Inside a drone's closed hull, the flight electronics need a shelf above the power board. Taking the middle of the board as datum, four M3 posts stand at (±54, ±31) mm. The shelf carries a flight controller of 36 × 70 mm on a foam pad at the centre, and two glued modules of 25 × 40 mm, at 38 mm either side. A 95 g video radio, 85 × 53 mm, is centred at (0, −66), with M3 threads in its base at 36 mm either side of its middle. Everything together weighs 0.18 kg and is accelerated at 21 m/s² in a full climb. The hull is dry but may see condensation, and 200 shelves are needed a year.

All the units sit at one level, so a flat sheet is enough: 1.2 mm 6061-T6, laser cut.

The main field is 120 × 76 mm. That leaves 6 mm from the post screws' centres to the edge and 3 mm beyond each end of the controller. A tongue as wide as the radio reaches out to y = −84.5 mm. The radio's own case is stiff, so its last 8 mm may overhang.

Under the radio is a window of 54 × 32 mm that takes out 5.5 g. The two strips beside it, 15.5 mm each, are the weakest place. In a full climb gravity adds to the acceleration, and the radio loads them with 0.095 × (21 + 9.8) × 22 mm = 64 N mm, or 8.7 MPa on 7.4 mm³, so the sheet is strong enough with the window cut.

Six 3.4 mm holes take the posts' and the radio's screws. The corners have a 6 mm radius.

The model, in CadQuery:

```python
"""Avionics deck."""

import cadquery as cq

M3_CLEAR = 3.4
DECK_T = 1.2
BOARD_HOLES = [(x, y) for x in (-54, 54) for y in (-31, 31)]
RADIO_SIZE = (85, 53, 16)
RADIO_Y = -66
RADIO_HOLES = [(-36, 0), (36, 0)]

radio_tab = (
    cq.Workplane("XY")
    .center(0, RADIO_Y + 8)
    .rect(RADIO_SIZE[0], RADIO_SIZE[1])
    .extrude(DECK_T)
)
window = (
    cq.Workplane("XY")
    .center(0, RADIO_Y + 6)
    .rect(54, 32)
    .extrude(DECK_T)
    .edges("|Z")
    .fillet(6)
)

deck = (
    cq.Workplane("XY")
    .rect(120, 76)
    .extrude(DECK_T)
    .union(radio_tab)
    .edges("|Z")
    .fillet(6)
    .cut(window)
    .faces(">Z")
    .workplane(origin=(0, 0, 0))
    .pushPoints(BOARD_HOLES + [(x, y + RADIO_Y) for x, y in RADIO_HOLES])
    .hole(M3_CLEAR)
)

result = deck
```
